The gripper of a handling robot hangs from two upright plates, and one level piece joins these to the gripper's two side plates below. From its centre, the uprights stand on its top with their mid-planes at y ±52.2, each 9.5 mm thick with M4 threads at x -32, 0 and 32; the side plates lie flat against it at x ±51, with 4.5 mm holes at y ±14 and ±40; an air distributor, 66 x 20 mm, hangs underneath on M4 screws at x ±27, y -36, and its hoses and a sensor plug come down through the middle. A stop at the drive's peak torque puts 395 N on the load 249 mm below, in any level direction; mass counts against payload, and 200 a year are needed.

The stop makes 395 N × 0.249 m = 98 N m. Against tipping along x, the four outer upright screws, at 32 mm from the middle, see about 770 N each, which M4 carries well.

I laser cut the piece from 9.5 mm 6061 aluminium, 102 x 122 mm. The thickness comes from the edges: the side plates are screwed into them, and an M4 thread in the middle leaves nearly 3 mm of metal on either side. Each of these two edges has four, 12 mm deep. That saves brackets and keeps the frame square, because the plate's width sets the distance between the side plates.

A 66 x 65 mm window lets hoses and plug through and takes out weight. It is set off centre, from y -23 to 42, to leave a solid band for the distributor's two threads. The screws to the uprights go up from below through plain 4.5 mm holes.

CAD program (CadQuery, mm):

```python
"""Deck, drawn upside down: the uprights stand on the face at z = 0, and the distributor hangs from the face at z = PLATE."""

import cadquery as cq

PLATE = 9.53
PITCH = {3: 0.5, 4: 0.7, 5: 0.8, 6: 1, 8: 1.25, 10: 1.5, 12: 1.75, 16: 2}
CLEAR = {3: 3.4, 4: 4.5, 5: 5.5, 6: 6.6, 8: 9, 10: 11, 12: 13.5, 16: 18}


def grid(first, second):
    return [(a, b) for a in first for b in second]


def edge_thread(d, depth):
    """A blind tapped hole in the +X edge, with its drilled pilot and the drill's point."""
    drill = round(d - PITCH[d] + 0.01, 1)
    deep = depth + 2 * PITCH[d]
    return (
        cq.Workplane("XY")
        .polyline([
            (SIDE_X, 0),
            (SIDE_X, d / 2),
            (SIDE_X - depth, d / 2),
            (SIDE_X - depth, drill / 2),
            (SIDE_X - deep, drill / 2),
            (SIDE_X - deep - 0.3 * drill, 0),
        ])
        .close()
        .revolve(360, (0, 0, 0), (1, 0, 0))
    )


RISER_OUT = 57
SIDE_X = 51
RISER_SCREWS = grid((-32, 0, 32), (PLATE / 2 - RISER_OUT, RISER_OUT - PLATE / 2))
DECK_SCREWS = (-40, -14, 14, 40)
DISTRIBUTOR_SCREWS = grid((-27, 27), [-36])

window = (
    cq.Workplane("XY")
    .center(0, (42 - 23) / 2)
    .rect(66, 42 + 23)
    .extrude(PLATE)
    .edges("|Z")
    .fillet(10)
)

deck = (
    cq.Workplane("XY")
    .rect(2 * SIDE_X, 2 * 61)
    .extrude(PLATE)
    .cut(window)
)

# riser screws
deck = (
    deck.faces(">Z")
    .workplane(origin=(0, 0, PLATE))
    .pushPoints(RISER_SCREWS)
    .hole(CLEAR[4])
)

# distributor threads
deck = (
    deck.faces(">Z")
    .workplane(origin=(0, 0, PLATE))
    .pushPoints(DISTRIBUTOR_SCREWS)
    .hole(4)
)

# edge threads
thread = edge_thread(4, 12)
for y in DECK_SCREWS:
    cutter = thread.translate((0, y, PLATE / 2))
    deck = deck.cut(cutter).cut(cutter.mirror("YZ"))

result = deck
```
